- The rear face of a stool's low, upholstered back, seen by everyone behind the sitter.
- Datum: centre of the seat board's underside; x to the back, z up.
- It spans 65° to each side of the rear.
- Padding: widest line at radius 253 and z = 115 in the middle, falling to radius 189.5 and z = 14 at the ends. Below that line the padding draws in to radius 203 in the middle and 181 at the ends, at z = −13.
- Neighbours: the panel over the back's inner face ends at the widest line; the front band ends at ±65°. Both are sewn to this one.
- Board underneath: plywood, radius 176, takes staples. A steel plate reaches radius 118.
- Must wipe clean and survive disinfectant.
- 50,000 a year.

The back's outside curves two ways and changes height along its length. One sheet could not wrap both faces without folds, so this panel takes only the outer one, from the widest line down. It is 1 mm knit-backed faux leather, which stretches over the curve and wipes clean.

The upper edge follows the widest line. That puts the seam behind the crest, where the sitter doesn't lean on it. It is top-stitched, which leaves a band 5 mm wide standing 0.4 mm proud.

From there the panel runs down the padding, turns under it and crosses to the board. Its hem lies flat on the underside from radius 166 in to 132. That gives 34 mm to grip, pull tight and staple, and keeps the material clear of the steel plate.

The model, in FreeCAD:

```python
"""Outer back cover."""

from math import radians, sin
import FreeCAD as App
import Part
from FreeCAD import Vector

INCH = 25.4
LOW_HEIGHT = 21 * INCH
SEAT_DEPTH = 17.5 * INCH
SEAT_WIDTH = 15 * INCH
STROKE = 140
SEAT_Z = 548
SEAT_TILT = 2.5
BOARD_D = 352
WELT, WELT_H = 5, 0.4
SKIN = 1
TRIM_R = 132
RIM_R = SEAT_WIDTH / 2 - SKIN
RIM_TOP, RIM_WAIST, RIM_BOTTOM, RIM_HEEL = 33, 14, -13, 181
BACK_NOSE, BACK_HALF = 26, 65
BACK_LEAN = SEAT_DEPTH - SEAT_WIDTH
BACK_RISE = LOW_HEIGHT + STROKE - SEAT_Z - RIM_TOP - SKIN + (RIM_R + BACK_LEAN - BACK_NOSE) * sin(radians(SEAT_TILT))
BACK_STATIONS = [BACK_HALF * k / 9 for k in range(-9, 10)]
HEM_R = BOARD_D / 2 - 10


def closed(*chains):
    """The wire through chains of edges, each joined to the next by a straight line."""
    edges = []
    for chain, following in zip(chains, chains[1:] + chains[:1]):
        start = chain[-1].valueAt(chain[-1].LastParameter)
        end = following[0].valueAt(following[0].FirstParameter)
        edges += [*chain, Part.LineSegment(start, end).toShape()]
    return Part.Wire(edges)


def parameter(edge, t):
    """The parameter at a fraction of an edge's length."""
    if t > 1 - 1e-9:
        return edge.LastParameter
    if t < 1e-9:
        return edge.FirstParameter
    return edge.getParameterByLength(t * edge.Length)


def spline(points, first, last):
    """The cubic spline through points at parameters 0, 1, 2..., with given derivatives at its ends."""
    n = len(points) - 1
    weights, sums = [0], [first]
    for i in range(1, n):
        weights.append(1 / (4 - weights[-1]))
        sums.append(((points[i + 1] - points[i - 1]) * 3 - sums[-1]) * weights[-1])
    slopes = [last]
    for weight, total in zip(reversed(weights), reversed(sums)):
        slopes = [total - slopes[0] * weight, *slopes]
    after = [p + s * (1 / 3) for p, s in zip(points, slopes)]
    before = [p - s * (1 / 3) for p, s in zip(points, slopes)]
    poles = [points[0], after[0]]
    poles += [after[i] * 2 - before[i + 1] for i in range(1, n)]
    poles += [before[n], points[n]]
    curve = Part.BSplineCurve()
    curve.buildFromPolesMultsKnots(poles, [4] + [1] * (n - 1) + [4], [float(k) for k in range(n + 1)], False, 3)
    return curve.toShape()


def beside(edge, out, start=0, end=1, count=7):
    """The curve that runs so far to the left of an edge, between two fractions of it."""
    steps = [parameter(edge, start + (end - start) * k / count) for k in range(count + 1)]
    points = [edge.valueAt(u) + Vector(0, 0, 1).cross(edge.tangentAt(u)) * out for u in steps]
    pace = (end - start) * edge.Length / count
    return spline(points, edge.tangentAt(steps[0]) * pace, edge.tangentAt(steps[-1]) * pace)


def curves(*rows):
    edges = []
    for row in rows:
        curve = Part.BezierCurve()
        curve.setPoles([Vector(x, y, 0) for x, y in row])
        edges.append(curve.toShape())
    return edges


def rim_curves(angle):
    """The padding's (r, z) outline at an angle from the back's middle: outer face, return, hem."""
    u = abs(angle) / BACK_HALF
    out, rise = BACK_LEAN * (1 - u ** 4), BACK_RISE * (1 - u ** 2.2)
    seam, heel = (RIM_R + out, RIM_WAIST + rise), (RIM_HEEL + 0.35 * out, RIM_BOTTOM)
    return curves([seam, (seam[0], seam[1] - 13 - 0.15 * rise), (heel[0] + 7 + 0.2 * out, RIM_BOTTOM), heel],
                  [heel, (heel[0] - 7 - 0.1 * out, RIM_BOTTOM), (HEM_R + 8, 0), (HEM_R, 0)],
                  [(HEM_R, 0), (TRIM_R, 0)])


def forth(edges, out=0):
    return [beside(e, out) for e in edges]


def back(edges, out=0):
    return [beside(e, out, 1, 0) for e in reversed(edges)]


def radial(angle):
    return App.Placement(Vector(0, 0, 0), App.Rotation(angle, 0, 90))


def welted(c, out):
    """The back's outer face from the seam down, raised where it is top-stitched."""
    stitch = WELT / c[0].Length
    return [beside(c[0], out + WELT_H, 0, stitch)], [beside(c[0], out, 1.1 * stitch, 1), *forth(c[1:], out)]


def section(angle):
    """The cover's outline, stood up at an angle from the back's middle."""
    c = rim_curves(angle)
    wire = closed(*welted(c, SKIN), back(c))
    wire.Placement = radial(angle)
    return wire


result = Part.makeLoft([section(a) for a in BACK_STATIONS], True, False, False, 8)
Part.show(result)
```
